- Turns with a spindle shaft at up to 42,000 rpm and gives the control its speed and angle: 128 periods a turn and one reference mark.
- Datum: the face against the bearing's inner ring, z = 0. That ring is 38 mm outside.
- Shaft journal 30.01 mm. A lock nut bears at z 17 and clamps the wheel.
- A fixed lip with a 36.6 mm bore surrounds it from z 6.5 to 8, and the fixed wall ends at z 8.
- Magnetic reading head for module 0.4: stands from z 8 to 18 with its face 26.2 mm from the axis. It needs a 0.2 mm gap and reads two tracks side by side, the reference track at the rear.
- Oil mist around it.
- 300 wheels each year.

The head senses magnetic teeth, so the wheel is plain C45, turned and hobbed. Module 0.4 with 128 teeth makes it 0.4 × 130 = 52 mm across, which gives the 0.2 mm gap.

A 36 mm hub, 9 mm long, passes the fixed lip with 0.3 mm clearance and holds the rim 1 mm off the wall. It lies well below the tooth roots, so the hob runs out freely over it.

The rim is 8 mm wide. The front 4 mm keep all their teeth. On the rear 4 mm all but one are milled away to radius 25, and that one is the reference mark.

The bore is 30.03 mm, an easy push fit, and the nut clamps the faces. At 42,000 rpm the stress at the bore is about 0.825 ρω²(b² + 0.21a²) = 91 MPa (b and a are the outer and bore radii), which C45 bears without hardening.

CAD program (CadQuery, mm):

```python
"""Encoder wheel."""

from math import cos, radians, sin, tan
import cadquery as cq

EDGE = 0.4  # chamfer on turned edges
FIT = 0.02

REAR_BORE = 30
REAR_TIGHT = 0.01  # the journal is this much over 30, for the press fit of the bearing's inner ring
TAIL_D = 36
ENCODER_TEETH = 128
ENCODER_MODULE = 0.4
WHEEL_HUB_L = 9
WHEEL_L = 17
MARK_L, MARK_CUT = 4, 2  # the rear track keeps one tooth, the reference mark
WHEEL_D = ENCODER_MODULE * (ENCODER_TEETH + 2)

bore_r = (REAR_BORE + REAR_TIGHT + FIT) / 2
wheel = (
    cq.Workplane("XZ")
    .polyline([
        (bore_r + EDGE, 0),
        (TAIL_D / 2 - EDGE, 0),
        (TAIL_D / 2, EDGE),
        (TAIL_D / 2, WHEEL_HUB_L),
        (WHEEL_D / 2, WHEEL_HUB_L),
        (WHEEL_D / 2, WHEEL_L),
        (bore_r + EDGE, WHEEL_L),
        (bore_r, WHEEL_L - EDGE),
        (bore_r, EDGE),
    ])
    .close()
    .revolve(360, (0, 0, 0), (0, 1, 0))
)

flank = [(u * ENCODER_MODULE, ENCODER_MODULE * (0.785 + u * tan(radians(20)))) for u in (-1.25, 1.25)]
gap = (
    cq.Workplane("XY", origin=(0, 0, WHEEL_HUB_L))
    .polyline([(u, -w) for u, w in flank] + flank[::-1])
    .close()
    .extrude(WHEEL_L)
    .val()
)
gaps = (
    cq.Workplane("XY")
    .polarArray(ENCODER_MODULE * ENCODER_TEETH / 2, 180 / ENCODER_TEETH, 360, ENCODER_TEETH)
    .eachpoint(lambda loc: gap.moved(loc))
)
wheel = wheel.cut(gaps)

# from the tooth on one side of the mark round to that on the other
angle = radians(360 / ENCODER_TEETH)
c, s = cos(angle), sin(angle)
track_r, end_r = WHEEL_D / 2, MARK_CUT / 2
inner, outer = track_r - end_r, track_r + end_r
track = (
    cq.Workplane("XY", origin=(0, 0, WHEEL_L))
    .moveTo(inner * c, inner * s)
    .threePointArc((-inner, 0), (inner * c, -inner * s))
    .threePointArc((track_r * c + end_r * s, -track_r * s + end_r * c), (outer * c, -outer * s))
    .threePointArc((-outer, 0), (outer * c, outer * s))
    .threePointArc((track_r * c + end_r * s, track_r * s - end_r * c), (inner * c, inner * s))
    .close()
    .extrude(-MARK_L)
)

result = wheel.cut(track)
```
